A laser scanner looks out through a slot just above a robot's chassis plate, and needs a support that hangs it at the right height.

Let z = 0 be the plate's underside, with the scanner's axis as centre. The plate has a 64 mm square opening there, and M3 threads 92 apart across the robot and 30 apart fore and aft. The scanner's body is 59 wide and 60 long, weighs 230 g, and has four M3 threads in its base on a 40 mm square. The base must sit at z = −46, level, so that the window clears the plate. Its lead leaves at the rear, 16 mm above the base.

The space is indoors and under cover, but the robot sprays disinfectant mist, and some can drift in through the gap round the scanner. There are also the jolts of door sills. One per robot, 1,000 a year.

With 230 g to carry, stiffness against shaking matters more than strength. A hat section does this in one strip: 2 mm S235, laser-cut, bent four times and zinc plated. At 1,000 a year it needs no tool of its own. The zinc goes on after bending, so it covers the cut edges too; how long it stands up to the disinfectant is still to be tried.

The inside is 64 mm wide, which leaves 2.5 mm on each side of the scanner. The crown's inner face is 46 mm from the feet, so the bends alone set the scanner's height. The strip is 60 mm long, as long as the scanner's body, and supports its whole base.

The feet reach 54 mm to each side and take four 3.6 mm holes on 92 × 30 mm; the crown has four more on 40 × 40 mm. That play lets the scanner be squared up before the screws are tightened. The section is open at front and rear, so the lead leaves without a cut-out.

The model, in FreeCAD:

```python
"""Lidar bracket, drawn upside down: the feet's faces that meet the plate are z = 0, and the crown is above them. Turned over about x, it hangs with the scanner's base at z = -46."""

import math
import FreeCAD as App
import Part
from FreeCAD import Vector

TOP_Z = 214
M3_CLEAR = 3.6
SHEET_T = 2
BEND_R = 2
LIDAR_Z = 168
LIDAR_W = 60
LIDAR_HOLES = 40
BRACKET_HOLES = (92, 30)


def four(x, y):
    return [(x, y), (-x, y), (-x, -y), (x, -y)]


def corners(pitch, at=(0, 0)):
    return [(at[0] + x, at[1] + y) for x, y in four(pitch[0] / 2, pitch[1] / 2)]


def disc(d, z0, z1, at=(0, 0)):
    return Part.makeCylinder(d / 2, z1 - z0, Vector(at[0], at[1], z0))


def hat(inside, height, foot, length):
    """A bent hat section along y: feet on z = 0 out to x = foot, the crown's underside at height."""
    half, t = inside / 2, SHEET_T
    side = [(half, height), (half, 0), (foot, 0), (foot, t), (half + t, t), (half + t, height + t)]
    outline = side + [(-x, z) for x, z in reversed(side)]
    points = [Vector(x, -length / 2, z) for x, z in outline]
    profile = Part.Face(Part.makePolygon(points + points[:1]))
    bracket = profile.extrude(Vector(0, length, 0))
    for radius, places in ((BEND_R, (side[0], side[4])), (BEND_R + t, (side[1], side[5]))):
        bends = []
        for e in bracket.Edges:
            c = e.CenterOfMass
            if any(math.dist((abs(c.x), c.y, c.z), (x, 0, z)) < 0.01 for x, z in places):
                bends.append(e)
        bracket = bracket.makeFillet(radius, bends)
    return bracket


BRACKET = (LIDAR_W + 4, TOP_Z - LIDAR_Z, 54, LIDAR_W)

bracket = hat(*BRACKET)
holes = [disc(M3_CLEAR, 0, SHEET_T, p) for p in corners(BRACKET_HOLES)]
holes += [disc(M3_CLEAR, BRACKET[1], BRACKET[1] + SHEET_T, p) for p in corners((LIDAR_HOLES, LIDAR_HOLES))]

result = bracket.cut(holes)
Part.show(result)
```
